- Covers the drive and wiring on top of a robot's elbow; a 1 mm wire must stay out. 1,200 a year.
- Datum: rim plane, and the elbow axis 50 below it; x to the rear.
- Contents: a motor ending at x 126, and a moving cable coil that reaches 135 above the rim and 44 to one side.
- In front: a turning ring Ø104 with its rear face at x −63, and a reducer ring Ø80, centred 40 above the rim, that passes through the front wall. Below that ring's axis a rough cast sill, about 98 wide, stands 3 mm behind the wall and follows the ring at 0.8 mm.
- Below: a Ø136 barrel on the elbow axis. A floor plate 107 wide curls up at the rear, radius 39.5 about x 103.
- Fixing: milled lands 49 each side of the middle, M3 threads at x −49 and 23, 52 and 63 above the rim.
- Foam tape may close gaps to rough castings.

The shape is a deep box with local ribs, wanted 1,200 times a year, so it is moulded in ABS with 2.5 mm walls and 1° of draft. The rounded edges of the two sides, 6 mm outside and 1.5 mm inside, thin to 1.7 mm.

It is 207 long, 114 wide and 147 high. The front stands 1 mm behind the turning ring, and the roof's inside clears the coil by about 9 mm. The notch round the reducer ring has a radius of 40.8, a gap of 0.8 mm round the ring's upper half. Below that its sides run down to the rim, and the sill fills the opening from 3 mm behind the wall. The arches over the barrel have 1.5 mm. The 3 mm and the 1.5 mm are too much for a 1 mm wire, so foam tape 4 mm thick goes inside the arches, round the notch and along the rim between them. On the arches half of its 6 mm width must stand past the edge and press on the barrel: flush with the edge, it would leave the 1.5 mm open from x 35 to 45, where no casting stands close behind the wall. The rear corner is cut to follow the curled floor.

The walls stand about 4.5 mm off the lands, and a screw would pull them in. A pair of ribs beside each column of screws, 1 mm thick at the foot, reaches to 0.3 mm from the land and takes that force. So that the core can draw, they thicken upward by 0.5° a side, to 2.7 mm at the roof; that is more than the wall, and may show outside as sink marks. The notch's sides lean 3° where the mould halves shut. The eight side holes are drilled afterwards, so the mould needs no slides for them.

The part in FreeCAD (millimetres):

```python
"""Elbow hood."""

import FreeCAD as App
import Part
from FreeCAD import Vector
from math import cos, radians, sin, tan

J4_RISE = 90
DRAFT = 1
COVER_WALL = 2.5
RUN_GAP = 0.8
SHUT_OFF = 3  # lean of the faces on which a mould's halves shut
BARREL_R = 68
HOOD_FRONT, HOOD_REAR, HOOD_HALF, HOOD_RIM, HOOD_TOP, HOOD_HEEL = -62, 145, 57, 50, 197, 40
HOOD_SCREW_X = (-49, 23)
HOOD_SCREWS = [(x, z) for x in HOOD_SCREW_X for z in (102, 113)]
HOOD_LAND = 49
HOOD_RIBS_FROM = 96
HOOD_RIBS_APART = 5.6
J4_RING = 80  # size 17
CLEAR = {2.5: 2.9, 3: 3.4, 4: 4.5, 5: 5.5, 6: 6.6, 8: 9}


def polar(r, angle, about=(0, 0)):
    return about[0] + r * cos(radians(angle)), about[1] + r * sin(radians(angle))


def rod(d, y0, y1, at):
    """A cylinder along y, with its axis at the given x and z."""
    return Part.makeCylinder(d / 2, y1 - y0, Vector(at[0], y0, at[1]), Vector(0, 1, 0))


def block(x0, x1, y0, y1, z0, z1):
    return Part.makeBox(x1 - x0, y1 - y0, z1 - z0, Vector(x0, y0, z0))


def drafted(x0, x1, y0, y1, z0, z1, draft=DRAFT):
    """A block whose four sides lean inwards, going up, by the draft."""
    inset = (z1 - z0) * tan(radians(draft))
    # a wedge tapers along y, so it is made lying down and then stood up
    wedge = Part.makeWedge(x0, z0, -y1, -y1 + inset, x0 + inset,
                           x1, z1, -y0, -y0 - inset, x1 - inset)
    return wedge.rotated(Vector(0, 0, 0), Vector(1, 0, 0), 90)


def hood_body(wall):
    top = HOOD_TOP - HOOD_RIM - wall
    body = drafted(HOOD_FRONT + wall, HOOD_REAR - wall, wall - HOOD_HALF, HOOD_HALF - wall, 0, top)
    for end, radius in ((min, 18), (max, 14)):
        across = [e for e in body.Edges if abs(e.CenterOfMass.y) < 1 and e.CenterOfMass.z > top - 0.01]
        body = body.makeFillet(radius - wall, [end(across, key=lambda e: e.CenterOfMass.x)])
    sides = [e for e in body.Edges if abs(e.CenterOfMass.y) > 40 and e.CenterOfMass.z > 1]
    body = body.makeFillet(1.5 if wall else 6, sides)
    if wall:  # a rib on each side of the screws, under their heads
        for y0, y1 in ((HOOD_LAND + 0.3, HOOD_HALF), (-HOOD_HALF, -HOOD_LAND - 0.3)):
            for x in HOOD_SCREW_X:
                for aside in (-HOOD_RIBS_APART / 2, HOOD_RIBS_APART / 2):
                    rib = drafted(x + aside - 0.5, x + aside + 0.5, y0, y1,
                                  HOOD_RIBS_FROM - HOOD_RIM, HOOD_TOP - HOOD_RIM, draft=-0.5)
                    body = body.cut(rib)
    return body


def hood_arches():
    """The notch for the J4 reducer and the arches over the elbow's barrel."""
    r = J4_RING / 2 + RUN_GAP
    axis = (0, J4_RISE - HOOD_RIM)
    half, high = polar(r, SHUT_OFF, axis)
    mouth = half + (high + 1) * tan(radians(SHUT_OFF))
    arc = Part.Arc(Vector(-50, half, high), Vector(-50, 0, axis[1] + r), Vector(-50, -half, high)).toShape()
    legs = Part.makePolygon([Vector(-50, -half, high), Vector(-50, -mouth, -1),
                             Vector(-50, mouth, -1), Vector(-50, half, high)])
    notch = Part.Face(Part.Wire([arc] + legs.Edges))
    return [notch.extrude(Vector(-20, 0, 0)), rod(2 * (BARREL_R + 1.5), -70, 70, (0, -HOOD_RIM))]


def hood_openings():
    centre = (HOOD_REAR - HOOD_HEEL - 2, HOOD_HEEL)
    heel = block(centre[0], HOOD_REAR + 5, -70, 70, -1, 28).cut(rod(2 * HOOD_HEEL + 1, -71, 71, centre))
    return [heel, *hood_arches()]


hood = hood_body(0).cut(hood_body(COVER_WALL))
for opening in hood_openings():
    hood = hood.cut(opening)
hood = hood.cut([rod(CLEAR[3], -HOOD_HALF, HOOD_HALF, (x, z - HOOD_RIM)) for x, z in HOOD_SCREWS])

result = hood.removeSplitter()
Part.show(result)
```
